Hold a battery pack down in the sealed box of a small underwater robot. Heights are from the box's floor, and widths from the pack's middle.

The pack weighs 0.6 kg, is 70 mm long, 112 mm wide and 38 mm high, and its lengthwise edges are rounded. Low stops on the floor already keep it from sliding. A 4 mm foam pad lies on top of it and should be squeezed to 2.8 mm. Two bosses for 3.5 mm thread-forming screws end at height 12, at 66 mm to each side, in line across the pack, 16 mm from the middle of its length. A motor hangs above, its underside at height 52.

With the robot upside down the pack pulls with 6 N; allow 20 N for a knock. The place is dry, and warm during charging. The screwdriver comes from above, before the motors go in. Make 30,000 a year.

Since the stops take the sideways loads, a single bridge over the pack is enough. It is ABS, injection moulded, with a wall of 2.5 mm, or 2.7 mm in the legs.

The underside of the bridge lies at 40.8 mm: 38 for the pack and 2.8 for the squeezed pad. Its top is at 43.3, and the two ribs on it end at 49.3, still 2.7 mm under the motor. The feet come down to the bosses at 12 mm, and each has a 4 mm hole for its screw, open to the driver from above.

The bridge is about 23 mm wide on top. Its screws are 16 mm from the pack's middle and 19 mm from the pack's nearer end. A knock of 20 N levers the pack on that end, so the bridge takes 20 x 35/19 = 37 N. Taken as a simple beam of 117 mm with 37 N spread along it, it sees 37 x 117/8 = 540 N mm, or about 11 MPa at the top of its ribs, a quarter of what ABS bears.

A flat bridge bears the knock too, at 22 MPa, but is too limp. With a modulus of 2200 MPa it bows by nearly 12 mm as that beam, and even with the legs' help by over 3 mm, while the pad is squeezed by only 1.2 mm. So two ribs run along the top, one at each edge, 1.5 mm thick and 6 mm high. They cut the bow to about 1.1 mm, which leaves 1.6 mm to the motor, and they end over the legs, clear of the screwdriver. The squeezed pad must push with at least 6 x 35/19 = 11 N, or the pack tips when the robot is upside down. This push bows the bridge by up to 0.3 mm, so the foam must reach it at a squeeze of 0.9 mm.

The legs start 0.6 mm clear of the pack and lean outward by 4°. The clamp therefore finds its way over the pack, and the two halves of the mould can shut on the same slope without a slide.

The model, in CadQuery:

```python
"""Battery clamp. z = 0 lies 25.5 below the box's floor; x runs along the pack from the line of the screws, y across it from its middle."""

from math import radians, tan
import cadquery as cq

WALL = 2.5
DRAFT, SHUT_OFF = 0.7, 4  # the second where the halves of a mould shut on each other
SIDES = (-1, 1)
LARGE_CLEAR = 4.0
BOX_Z0 = 22
BOX_WALL = 3.5
PACK_W = 112
PACK_H = 38
CLAMP_SCREW_Y = 66
CLAMP_FOOT_Z = 37.5
PAD_T = 4


def slope(angle):
    return tan(radians(angle))


BOX_FLOOR_TOP = BOX_Z0 + BOX_WALL
PACK_TOP = BOX_FLOOR_TOP + PACK_H
CLAMP_W, CLAMP_UNDER = 24, PACK_TOP + PAD_T * 0.7
CLAMP_TOP, RIB_T, RIB_H = CLAMP_UNDER + WALL, 1.5, 6  # without its ribs the bridge would bow by more than the pad is squeezed


def clamp_profile(inset):
    """What lies under the battery clamp, so far into its wall."""
    half = [
        (PACK_W / 2 + 0.6 + inset, CLAMP_UNDER + inset),
        (PACK_W / 2 + 0.6 + (CLAMP_UNDER - CLAMP_FOOT_Z) * slope(SHUT_OFF) + inset, CLAMP_FOOT_Z + inset),
        (CLAMP_SCREW_Y + 20, CLAMP_FOOT_Z + inset),
        (CLAMP_SCREW_Y + 20, 0),
    ]
    return (
        cq.Workplane("YZ")
        .polyline(half[::-1] + [(-y, z) for y, z in half])
        .close()
        .extrude(20, both=True)
        .edges("|X")
        .edges(">Z")
        .fillet(1 + inset)
    )


edge = CLAMP_W / 2 - (CLAMP_TOP - CLAMP_FOOT_Z) * slope(DRAFT)

# ribs along the bridge's edges, rooted in its wall; the envelope trims their outer faces
ribs = (
    cq.Workplane("XY", origin=(0, 0, CLAMP_TOP - 1.5))
    .pushPoints([(side * (edge - RIB_T + CLAMP_W / 2) / 2, 0) for side in SIDES])
    .rect(CLAMP_W / 2 - edge + RIB_T, PACK_W + 4)
    .extrude(RIB_H + 1.5, taper=DRAFT)
)

envelope = (
    cq.Workplane("XY", origin=(0, 0, CLAMP_FOOT_Z))
    .placeSketch(cq.Sketch().rect(CLAMP_W, 2 * (CLAMP_SCREW_Y + 5)).vertices().fillet(3))
    .extrude(CLAMP_TOP + RIB_H + 1 - CLAMP_FOOT_Z, taper=DRAFT)
)

screw_holes = (
    cq.Workplane("XY", origin=(0, 0, CLAMP_FOOT_Z))
    .pushPoints([(0, s * CLAMP_SCREW_Y) for s in SIDES])
    .circle(LARGE_CLEAR / 2)
    .extrude(WALL)
)

clamp = (
    clamp_profile(WALL)
    .cut(clamp_profile(0))
    .union(ribs)
    .intersect(envelope)
    .cut(screw_holes)
)

result = clamp
```
